Each of a gripper's three jaws slides radially and carries a finger. Datum: middle of its outer end, at its underside.

- Guide, anodised aluminium: T-slot 26 x 12, neck 14, the edges between them bevelled 0.8 mm, its mouth at radius 54. The jaw's end is flush when shut and 10 mm out when open. The other jaws lie at 120°.
- Wedge: T-hook 10 wide, 3.46 thick, on a 5 mm web, leaning 36.5° inward going up; the slot floor behind it meets the underside 32 mm in. In assembly the jaw passes beneath the hook, held at height 16.5.
- Cover: from height 18.7 to 20.7, out to radius 19.5.
- Fingers: on top, two M6, 9.5 and 27.5 mm in, with 9 H8 seats 2.1 deep; on the end, two M5, 14 apart at height 5, with 7 H8 seats 1.6 deep.
- Loads: 551 N grip, 2,500 N upward, 50 N m tipping.
- 1,500 a year.

Tipping governs. I make the jaw 49.5 mm long, so that 36 mm of its shoulders stays guided when it is fully out. There 50 N m gives two forces of 2.1 kN about 24 mm apart, and a peak near 25 MPa on the aluminium if the load tapers evenly. The shoulders' inner ends fall away at 6°, so that no edge digs in.

The foot is 25.6 x 11.94 mm and the neck 13.94. At that length three jaws would collide at the centre, so their inner corners are mitred. The top is 21 mm high, just over the cover, then steps down to 18.5 to pass under it. The nose drops again to 16, which slips under the raised hook by 0.5 mm.

The slanted slot is 10.4 mm wide and 3.5 deep behind 3.5 mm lips, with a lead-in at its upper mouth. It slides under load, so the jaw is 16MnCr5: milled from square bar, the slot on an angle fixture, then case-hardened, ground to its guide and hook, and blackened.

The model, in CadQuery:

```python
"""Base jaw."""

from math import atan2, cos, degrees, radians, tan
import cadquery as cq

JAW_ANGLES = (0, 120, 240)
SCALLOP_ANGLES = tuple(a + 60 for a in JAW_ANGLES)
JAW_STROKE = 10
PISTON_STROKE = 13.5
RATIO = JAW_STROKE / PISTON_STROKE
RAMP = degrees(atan2(JAW_STROKE, PISTON_STROKE))  # lean of the hooks from the axis
LEAD = 0.3  # chamfer on the mouths of seats and threads
EDGE = 0.3
PITCH = {3: 0.5, 5: 0.8, 6: 1, 8: 1.25}  # ISO 261 coarse threads
TAP_DRILL = {3: 2.5, 5: 4.2, 6: 5, 8: 6.8}
RUN_OUT = 2  # pitches that a blind hole is drilled beyond its thread
GUIDE_H = 12
NECK_W = 14
GUIDE_PLAY = 0.06  # anodising the guide leaves 0.035 of it; each jaw is ground to suit its guide
JAW_L, JAW_H, JAW_FOOT_W, JAW_ROOT_R = 49.5, 21, 25.6, 0.7
JAW_FOOT_H, JAW_NECK_W = GUIDE_H - GUIDE_PLAY, NECK_W - GUIDE_PLAY
JAW_TOP_L, JAW_STEP = 33.5, 2.5  # beyond the finger's face the jaw dips under the cover
NOSE_X, NOSE_Z = -45.3, 16  # the slot's mouth lies in a lower nose, which stays under the cover at full stroke
RUN_IN_X, RUN_IN_ANGLE = -46, 6  # the shoulders fall away toward the nose, so that no edge meets the guide
FINGER_X, FINGER_PITCH, FINGER_THREAD = -18.5, 18, 10.3
SLEEVE_SEAT_D, SLEEVE_SEAT_DEPTH = 9, 2.1  # H8, for ZBH-9 centring sleeves
END_PITCH, END_Z, END_THREAD = 14, 5, 9
END_SEAT_D, END_SEAT_DEPTH = 7, 1.6  # H8, for ZBH-7 centring sleeves
RAMP_X = -32  # where the floor of the hook's slot meets the underside
HOOK_SLOT_W, HOOK_SLOT_T, LIP_T, LIP_GAP = 10.4, 3.5, 3.5, 5.4
HOOK_LEAD, HOOK_LEAD_ANGLE, HOOK_LEAD_R = 0.5, 120, 0.25  # chamfer round the slot's mouth and the hook's lower end
LIP_X = RAMP_X - HOOK_SLOT_T / cos(radians(RAMP)) - RATIO * (NOSE_Z - HOOK_LEAD)  # upper end of the lips' flanks
JAW_MOUTHS = [(x, LIP_X + 3 * HOOK_LEAD_R, -w / 2, w / 2) for x, w in ((LIP_X, HOOK_SLOT_W), (LIP_X - LIP_T, LIP_GAP))]
STANDING = (False, True, False)


def ramp_plane(x, z):
    """The section across a ramp through (x, 0, z): its x is the ramp's outward normal, its z runs up the ramp."""
    return cq.Plane(cq.Location((x, 0, z), (0, -RAMP, 0)))


JAW_RAMP = ramp_plane(RAMP_X, 0)


def tapped_seats(part, plane, pitch, size, depth, seat_d, seat_depth):
    """Two blind metric threads with their run-out, each below a sleeve seat, spaced along the plane's x."""
    return (
        part.copyWorkplane(plane)
        .rarray(pitch, 1, 2, 1)
        .cboreHole(size, seat_d, seat_depth, depth)
        .rarray(pitch, 1, 2, 1)
        .hole(TAP_DRILL[size], depth + RUN_OUT * PITCH[size])
    )


def hook_lead(x0, x1, y0, y1):
    """The funnel that leads down from z = 0 into an opening."""
    flare = HOOK_LEAD * tan(radians(HOOK_LEAD_ANGLE / 2))
    lower, upper = (
        cq.Sketch().rect(x1 - x0 + 2 * grow, y1 - y0 + 2 * grow).vertices().fillet(HOOK_LEAD_R + grow)
        for grow in (0, flare)
    )
    return (
        cq.Workplane("XY", origin=((x0 + x1) / 2, (y0 + y1) / 2, -HOOK_LEAD))
        .placeSketch(lower, upper.moved(cq.Location((0, 0, HOOK_LEAD))))
        .loft(ruled=True)
    )


def jaw_outline():
    """The jaw seen from above: its foot is mitred to clear its neighbours."""
    foot, neck = JAW_FOOT_W / 2, JAW_NECK_W / 2
    corners = [(0, foot), ((foot - neck) / tan(radians(SCALLOP_ANGLES[0])) - JAW_L, foot), (-JAW_L, neck)]
    return cq.Workplane("XY").polyline(corners + [(x, -y) for x, y in reversed(corners)]).close()


inner_end = cq.Workplane("XY", origin=(-JAW_L, 0, 0))
neck = inner_end.box(JAW_L, JAW_NECK_W, JAW_H, centered=STANDING)
root_y = JAW_NECK_W / 2 + EDGE
jaw = (
    inner_end.box(JAW_L, JAW_FOOT_W, JAW_FOOT_H, centered=STANDING)
    .edges("|X")
    .chamfer(EDGE)
    .union(neck)
    .edges("|X")
    .edges(cq.selectors.BoxSelector((-JAW_L, -root_y, JAW_FOOT_H - 0.1), (0, root_y, JAW_FOOT_H + 0.1)))
    .fillet(JAW_ROOT_R)
    .intersect(jaw_outline().extrude(JAW_H))
)

# Step under the cover, and the nose that passes under the raised hook when the jaw is fitted
for x, z in ((-JAW_TOP_L, JAW_H - JAW_STEP), (NOSE_X, NOSE_Z)):
    jaw = jaw.cut(cq.Workplane("XY", origin=(x - JAW_L, 0, z)).box(JAW_L, JAW_FOOT_W, JAW_H, centered=STANDING))

# Run-in of the shoulders
run_in = (
    cq.Workplane(cq.Plane(cq.Location((RUN_IN_X, 0, JAW_FOOT_H), (0, -RUN_IN_ANGLE, 0))))
    .center(-JAW_L, 0)
    .rarray(1, 2 * (JAW_NECK_W + JAW_ROOT_R), 1, 2)
    .box(JAW_L, JAW_NECK_W, JAW_H, centered=STANDING)
)
jaw = jaw.cut(run_in)

# Slanted inner end with the T-slot for the wedge's hook
for x, length, width in (
    (0, HOOK_SLOT_T, HOOK_SLOT_W),
    (0, JAW_L, LIP_GAP),
    (-HOOK_SLOT_T - LIP_T, JAW_L, 2 * JAW_FOOT_W),
):
    jaw = jaw.cut(cq.Workplane(JAW_RAMP).moveTo(x - length / 2, 0).rect(length, width).extrude(JAW_L, both=True))
for mouth in JAW_MOUTHS:
    jaw = jaw.cut(hook_lead(*mouth).translate((0, 0, NOSE_Z)))

# Sleeve seats and threads for a finger, on top and on the end
top = cq.Workplane("XY", origin=(FINGER_X, 0, JAW_H))
jaw = tapped_seats(jaw, top, FINGER_PITCH, 6, FINGER_THREAD, SLEEVE_SEAT_D, SLEEVE_SEAT_DEPTH)
jaw = jaw.faces(">Z").edges("%CIRCLE").chamfer(LEAD)
end = cq.Workplane("YZ", origin=(0, 0, END_Z))
jaw = tapped_seats(jaw, end, END_PITCH, 5, END_THREAD, END_SEAT_D, END_SEAT_DEPTH)

result = jaw
```
